A trimmer's arm hangs from an upright 34 mm barrel and is propped by a turnbuckle, whose end carries a 14 mm bush; this piece on the barrel must hold that bush 40 mm from the barrel's axis, yet let it slide 18.6 mm straight outwards when the arm rides up 20 degrees, and stop it at both ends. The prop pushes inwards and up at 23.5 degrees with up to 2 kN, along a line 7.7 mm beside this piece's middle plane. Above the bush's centre there are 18 mm to the next welded piece, below it 20 mm to the barrel's end; it works in dust and wet grass, and 200 are needed a year.

A slot does all three jobs: its inner end is the prop's seat, its length is the free travel, and its outer end is the stop. I laser-cut it in a 5 mm S235 plate, which is welded to the barrel.

The slot is 14.2 mm wide for the 14 mm bush, with 18.6 mm between its end centres. Slot and sliding faces are masked from the powder coat, which would fill that 0.2 mm. Left bare in wet grass they would rust, and rust fills it too, so they must be greased at assembly and at each service.

The plate is 30 mm high, so it fits between the neighbours and leaves 7.9 mm of metal round the slot. The offset prop bends it sideways: 2 kN × cos 23.5° × 7.7 mm = 14.1 N m on 125 mm³ makes 113 MPa at the root. With the direct push and the upward bending it comes to about 150 MPa, against a yield of 235.

The part in build123d (millimetres):

```python
"""Slotted lug. The turnbuckle props the arm against the slot's inner end, and slides out when the arm rides up.
The origin is the bush's centre at that inner end, 40 mm from the barrel's axis; x points away from the barrel, y up."""

import math
from build123d import *

TRIM_T = 5
SHOULDER = (92, 402)
WRIST = (417, 207)
KNUCKLE_EYE_Z = 362
ARM_LUG_AT = 114
EYE_REACH = 23
ARM_H = 40
BARREL_D = 34
ARM_RISE = 20
SLOT_BUSH_D = 14
CUT = Mode.SUBTRACT


def polar(r, angle, centre=(0, 0)):
    return centre[0] + r * math.cos(math.radians(angle)), centre[1] + r * math.sin(math.radians(angle))


def heading(a, b):
    return math.degrees(math.atan2(b[1] - a[1], b[0] - a[0]))


def turn_at(a, b, c):
    return (heading(b, c) - heading(a, b) + 180) % 360 - 180


def outline(corners):
    """A face through corners (x, y), or (x, y, radius) where one is rounded."""
    runs, edges = [], []
    for a, b, c in zip([corners[-1], *corners], corners, [*corners[1:], corners[0]]):
        turn, r = turn_at(a, b, c), b[2] if len(b) > 2 else 0
        back = r * math.tan(math.radians(abs(turn) / 2))
        bulge = r / math.cos(math.radians(turn / 2)) - r
        runs.append((polar(-back, heading(a, b), b), polar(bulge, heading(a, b) + turn / 2 + math.copysign(90, turn), b), polar(back, heading(b, c), b)))
    for run, following in zip(runs, [*runs[1:], runs[0]]):
        if math.dist(run[0], run[2]) > 1e-6:
            edges.append(Edge.make_three_point_arc(*run))
        if math.dist(run[2], following[0]) > 1e-6:
            edges.append(Edge.make_line(run[2], following[0]))
    face = Face(Wire(edges))
    return face if face.normal_at().Z > 0 else -face


ARM_SLOPE = heading(SHOULDER, WRIST)
KNUCKLE_EYE = (BARREL_D / 2 + EYE_REACH, KNUCKLE_EYE_Z)
ARM_EYE = polar(ARM_H / 2 + EYE_REACH, ARM_SLOPE - 90, polar(ARM_LUG_AT, ARM_SLOPE, SHOULDER))
BUCKLE_L = math.dist(KNUCKLE_EYE, ARM_EYE)
RISEN_EYE = polar(math.dist(SHOULDER, ARM_EYE), heading(SHOULDER, ARM_EYE) + ARM_RISE, SHOULDER)
EYE_SLOT = RISEN_EYE[0] - math.sqrt(BUCKLE_L ** 2 - (RISEN_EYE[1] - KNUCKLE_EYE_Z) ** 2) - KNUCKLE_EYE[0]

with BuildPart() as lug:
    with BuildSketch():
        add(outline([(-EYE_REACH, -15), (EYE_SLOT + 15, -15, 14), (EYE_SLOT + 15, 15, 14), (-EYE_REACH, 15)]))
        with Locations((EYE_SLOT / 2, 0)):
            SlotCenterToCenter(EYE_SLOT, SLOT_BUSH_D + 0.2, mode=CUT)
    extrude(amount=TRIM_T)

result = lug.part
```
